The frame of a robot's wire feeder, 292 long, 180 wide and 217 high outside. A hood on the right and a door on the left, both 1.5 thick, close round it. Origin: middle of the underside; (left, up) on walls, mm.

- Rails below: M5 at ±120 along, ±75 across.
- Welding sockets and wire inlet: 30 mm spigots, each with M4 21 above and below. Front (21,71); rear (60,35), (21,71).
- M12 fittings: front (−46,17), (−20,17), (42,20); rear (60,150), (−48,150).
- Inner partition: M4 at (3,40), (3,109), both ends.
- Spare 21 mm port: front (66,83); its lid's M4 at (73,61), (73,105).
- Terminal M4 for the screen of a torch lead (the case stands insulated on its rails, and isn't earthed): front (−65,13).
- Hood: M4 at −100 and 92 along, 11 up.
- The door fills the front's upper left corner, beyond 14 left and 116 up. Its latch hooks behind an edge up to 20 high.
- Feeder 10 kg, shaken at 4.5 g; 400 yearly.

Nearly everything bolts to the floor or the end walls, so these are one piece: a single blank of 2 mm DC01, cut by laser with all its holes and folded. That holds front and rear sockets in line without welds.

Each side of the floor has an upright lip, 20 high and 224 long. The lips stiffen the floor against the feeder's shaking, take the hood's screws on the right, and give the door's latch an edge on the left. They are folded first, then the end walls. The floor is cut back beside the ends of the lips, so that the folds don't tear at the corners.

The end walls follow the hood's chamfered section, 1.9 mm inside its outer surface. The front wall's upper left corner is cut away for the door.

Spigot holes are 30.5 and those for M12 fittings 12.5. A 2 mm sheet is too thin for good M4 threads, so hood, port lid and screen terminal get holes of 5.4 for self-clinching nuts.

CAD program (OpenSCAD, mm):

```openscad
// Feeder chassis. Floor, front and rear wall, with a lip on each side for hood and door.

$fn = 96;

LEAD_IN = 0.5;
CLEARANCE_4 = 4.5;
CLEARANCE_5 = 5.5;
CLEARANCE_12 = 12.5;
CLINCH = 5.4;
FEEDER_LENGTH = 292;
FEEDER_WIDTH = 180;
FEEDER_HEIGHT = 217;
FEEDER_CHAMFER = 28;
CHASSIS = 2;
SKIN = 1.5;
DOOR_SPLIT = 13;
DOOR_SILL = 116;
WIRE_Y = 21;
WIRE_Z = 71;
RAIL_Y = 75;
FLOOR_SCREWS = [for (x = [-120, 120], y = [-RAIL_Y, RAIL_Y]) [x, y]];
SKIN_X = [-100, 92];
HOOD_SCREW_Z = 11;

// Points on the front wall: X to the left, Y up
FRONT_PARTITION_SCREWS = [[3, 40], [3, 109]];
SCREEN_SCREW = [-65, 13];  // the case's terminal for a screened torch lead
EURO_SOCKET = [WIRE_Y, WIRE_Z];
SPARE_PORT = [66, 83];  // for a push-pull torch's socket
SPARE_PORT_D = 21;
PORT_SCREWS = [[73, 61], [73, 105]];
WATER_PORTS = [[-46, 17], [-20, 17]];
TRIGGER_SOCKET = [42, 20];

// Points on the rear wall: X to the right, Y up
REAR_PARTITION_SCREWS = [[-3, 40], [-3, 109]];
POWER_SOCKET = [-60, 35];
WIRE_INLET = [-WIRE_Y, WIRE_Z];
GAS_VALVE = [-60, 150];
CONTROL_SOCKET = [48, 150];

COLLAR_SCREWS = [[0, -21], [0, 21]];
COLLAR_SPIGOT = 30;

t = CHASSIS;
side = FEEDER_WIDTH / 2 - SKIN - t / 2;
lip = FEEDER_LENGTH / 2 - 34;

module front_wall() {
    translate([FEEDER_LENGTH / 2, 0, 0]) rotate([90, 0, 90]) children();
}

module rear_wall() {
    translate([-FEEDER_LENGTH / 2, 0, 0]) rotate([90, 0, -90]) children();
}

// Holes through a sheet whose outer face is at z = 0.
module bore(d, points = [[0, 0]]) {
    for (p = points)
        translate([p[0], p[1], -t - LEAD_IN]) cylinder(d = d, h = t + 2 * LEAD_IN);
}

// A hole for a collar's spigot, and those for its screws.
module collar(at) {
    translate(at) {
        bore(COLLAR_SPIGOT + 0.5);
        bore(CLEARANCE_4, COLLAR_SCREWS);
    }
}

// A rectangle that stands on y = 0, with rounded lower corners.
module trough(width, height, r) {
    hull() {
        for (x = [-1, 1])
            translate([x * (width / 2 - r), r]) circle(r);
        translate([-width / 2, height - 1]) square([width, 1]);
    }
}

// Sheet bent to a U at an inner radius of one thickness.
module strip(width, height, length) {
    linear_extrude(length, center = true)
        difference() {
            trough(width, height, 2 * t);
            translate([0, t]) trough(width - 2 * t, height, t);
        }
}

// The feeder's section, from below the floor over the chamfers to the top.
module feeder_section(inset, r) {
    y = FEEDER_WIDTH / 2 - inset;
    top = FEEDER_HEIGHT - inset;
    corner = FEEDER_CHAMFER - inset * (2 - sqrt(2));
    offset(r) offset(delta = -r)
        polygon([
            [-y, -5 * r], [y, -5 * r], [y, top - corner], [y - corner, top],
            [corner - y, top], [-y, top - corner]
        ]);
}

module sheet() {
    difference() {
        intersection() {
            rotate([90, 0, 0]) strip(FEEDER_LENGTH, FEEDER_HEIGHT, 2 * FEEDER_WIDTH);
            rotate([90, 0, 90])
                linear_extrude(2 * FEEDER_LENGTH, center = true) feeder_section(SKIN + 0.4, 2);
        }
        // room for the lips and their bends
        for (m = [0, 1])
            mirror([0, m, 0])
                translate([-lip - 3, side - 4, -LEAD_IN])
                    cube([2 * (lip + 3), FEEDER_WIDTH, t + LEAD_IN + 0.01]);
    }
    rotate([90, 0, 90]) strip(2 * side + t, 20, 2 * lip);
}

difference() {
    sheet();

    front_wall() {
        translate([DOOR_SPLIT, DOOR_SILL - 1, -t - LEAD_IN])
            cube([FEEDER_WIDTH, FEEDER_HEIGHT, t + 2 * LEAD_IN]);
        collar(EURO_SOCKET);
        bore(CLEARANCE_12, concat(WATER_PORTS, [TRIGGER_SOCKET]));
        bore(CLEARANCE_4, FRONT_PARTITION_SCREWS);
        bore(SPARE_PORT_D, [SPARE_PORT]);
        // self-clinching nuts
        bore(CLINCH, concat([SCREEN_SCREW], PORT_SCREWS));
    }

    rear_wall() {
        collar(POWER_SOCKET);
        collar(WIRE_INLET);
        bore(CLEARANCE_12, [GAS_VALVE, CONTROL_SOCKET]);
        bore(CLEARANCE_4, REAR_PARTITION_SCREWS);
    }

    translate([0, 0, t]) bore(CLEARANCE_5, FLOOR_SCREWS);

    // self-clinching nuts for the hood's screws
    translate([0, -side - t / 2, HOOD_SCREW_Z]) rotate([90, 0, 0])
        bore(CLINCH, [for (x = SKIN_X) [x, 0]]);
}
```
